Front plate for the control panel of a wet stone polishing machine. The operator stands before it with gloves on.

The case:
- top and bottom sheets 374 apart, which stand out past the plate; case width 360
- M4 threads at x = ±165, y = -165, 0 and 165, and at x = 0, y = ±178, from the middle
- an opening 296 wide and 324 high about the same middle, through which all that stands behind the plate must pass
- an 8 mm foam strip round the opening, to be squeezed to 5 by spacers at the screws

To be mounted, in an arrangement you choose:
- a screen, 170 x 152 with a 12 mm rim, held by four M3 screws at 158 x 140
- two meters, 80 x 58 with a 6 mm rim, which snap in
- six push buttons with 30 mm heads, one emergency stop with a 40 mm head, one joystick 36 across; all for 22.5 mm holes

Someone will hit the stop button hard. 60 a year.

All the openings are flat cuts, so one laser-cut sheet of 2 mm DC01 makes the plate, and paint protects it. It measures 356 × 372 mm, which leaves 1 mm at the top and bottom sheets, with 3 mm corners.

The screen and both meters go in the upper part, above the operator's hands. Their openings are the bodies plus 0.4 mm, so the rims cover the cut edges. The screen has four 3.4 mm holes for its screws.

Below lie eight holes of 22.5 mm. The push buttons stand at least 65 mm apart, which suits gloves. The emergency stop sits among them on the left and keeps at least 13 mm from the next head. The joystick has the right side to itself, 33 mm from the nearest button.

Eight 4.5 mm holes follow the case's threads. Down each side they are 165 apart, close enough for this sheet to press the foam evenly.

The model, in build123d:

```python
"""Panel face."""

from build123d import *

RIGHT = (1, 0, 0)
UP = (0, 0, 1)
SIDES = (-1, 1)
HANG = (Align.CENTER, Align.CENTER, Align.MAX)
CUT = Mode.SUBTRACT
CLEAR = {3: 3.4, 4: 4.5, 5: 5.5, 6: 6.6, 8: 9, 10: 11, 12: 13.5, 16: 17.5, 20: 22}  # ISO 273
CASE_T = 2
CASE_CAP = 3
SILL_SCREW_IN = 9
PANEL = (360, 380, 165)
SCREEN, SCREEN_AT, METER, METER_ATS = (170, 152), (-56, 60), (80, 58), [(90, 114), (90, 36)]
SCREEN_RIM = 12
METER_RIM = 6
SCREEN_SCREWS = [size - SCREEN_RIM for size in SCREEN]
BUTTON_HOLE = 22.5  # IEC 60947-5
BUTTON_ATS = [(-115, -50), (-50, -50), (15, -50), (-115, -115), (15, -115)]
RED_BUTTON_ATS, STOP_BUTTON_AT, JOYSTICK_AT = [(-50, -145)], (-62, -98), (75, -88)


def at(x, y, z, axis=UP, ahead=None):
    """A place whose z points along axis; if that lies level, its y points up."""
    return Location(Plane((x, y, z), ahead or (RIGHT if axis[2] else (-axis[1], axis[0], 0)), axis))


def four(size, z=0, axis=UP):
    return [at(s * size[0] / 2, t * size[1] / 2, z, axis) for s in SIDES for t in SIDES]


def on(frames, places):
    return [frame * place for frame in frames for place in places]


def about(size):
    return -size / 2, size / 2


def holes(d, depth, places):
    with Locations(*places):
        Cylinder(d / 2, depth, align=HANG, mode=CUT)


def sill_screws(size, xs):
    return [Pos(x, s * (size[1] / 2 - CASE_CAP - SILL_SCREW_IN)) for s in SIDES for x in xs]


FACE_SIDES = [Pos(x, y) for x in about(PANEL[0] - 30) for y in (-165, 0, 165)]
FACE_SCREWS = FACE_SIDES + sill_screws(PANEL, [0])

with BuildPart() as face:
    with BuildSketch():
        RectangleRounded(PANEL[0] - 4, PANEL[1] - 2 * CASE_CAP - 2, 3)
        with Locations(SCREEN_AT):
            Rectangle(*[size - 2 * SCREEN_RIM + 0.4 for size in SCREEN], mode=CUT)
        with Locations(*METER_ATS):
            Rectangle(*[size - 2 * METER_RIM + 0.4 for size in METER], mode=CUT)
        with Locations(*BUTTON_ATS, *RED_BUTTON_ATS, STOP_BUTTON_AT, JOYSTICK_AT):
            Circle(BUTTON_HOLE / 2, mode=CUT)
    extrude(amount=-CASE_T)
    holes(CLEAR[4], CASE_T, FACE_SCREWS)
    holes(CLEAR[3], CASE_T, on([Pos(*SCREEN_AT)], four(SCREEN_SCREWS)))

result = face.part
```
